A bought 2 N m brake has to sit on top of a bearing block, centred on the pin that turns in it. This plate goes between them.

The block is 74 mm square. Its upper bearing, 24 mm outside, stands 3 mm above the block's top; the plate must keep that bearing in, yet leave its outer ring about 0.2 mm of axial play. The block has four M4 threads on a 54 mm circle, in line with its sides, usable to 11.5 mm.

The brake is 62 mm across, with a 22 mm pilot 2 mm long underneath, and a flange 4 mm thick with four holes over the same threads. Its hub turns with a 14 mm pin. One machine, used indoors.

The bearing is the truest thing to centre on, so the plate locates on it directly. A 24 mm recess in the underside fits over the ring that stands proud. It is 3.2 mm deep: 3 for the ring and 0.2 for the play.

From there a 22 mm bore goes on to the top and takes the brake's pilot. Both bores are milled in one set-up from below, which puts the brake on the bearing's axis. The step between them is a ledge 1 mm wide, and this keeps the outer ring in.

Eight millimetres of 6061 leave 4.8 above the recess, of which the pilot uses 2. Four 4.5 mm holes let the brake's own screws pass into the block, so the plate needs none of its own: a 20 mm screw goes through 4 and 8 mm and has 8 left for the thread. The outline repeats the block's 74 mm square.

The model, in CadQuery:

```python
"""Brake plate."""

import cadquery as cq

LEAD = 0.5  # lead-in chamfer
RING_PLAY = 0.2  # over the upper bearing's outer ring
CLEAR = {3: 3.4, 4: 4.5, 5: 5.5, 6: 6.6}
BLOCK_W, BLOCK_H, BRAKE_PLATE_T = 74, 34, 8
BRAKE_PILOT = 22
PIVOT_BEARING = (12, 24, 6)  # 6901
PIVOT_HIGH = 31
PIVOT_BRAKE_PCD = 54
PIVOT_SHOULDER = PIVOT_HIGH + PIVOT_BEARING[2]
BRAKE_PLATE_RECESS = PIVOT_SHOULDER + RING_PLAY - BLOCK_H

plate = (
    cq.Workplane("XY")
    .box(BLOCK_W, BLOCK_W, BRAKE_PLATE_T, centered=(True, True, False))
    .faces(">Z").workplane(origin=(0, 0, 0))
    .hole(BRAKE_PILOT)
    .faces(">Z").edges("%CIRCLE").chamfer(LEAD)
    .faces("<Z").workplane(origin=(0, 0, 0))
    .hole(PIVOT_BEARING[1], BRAKE_PLATE_RECESS)  # centred on the upper bearing, which it keeps in
    .faces("<Z").edges("%CIRCLE").chamfer(LEAD)
    .faces(">Z").workplane(origin=(0, 0, 0))
    .polarArray(PIVOT_BRAKE_PCD / 2, 0, 360, 4)
    .hole(CLEAR[4])
)

result = plate
```
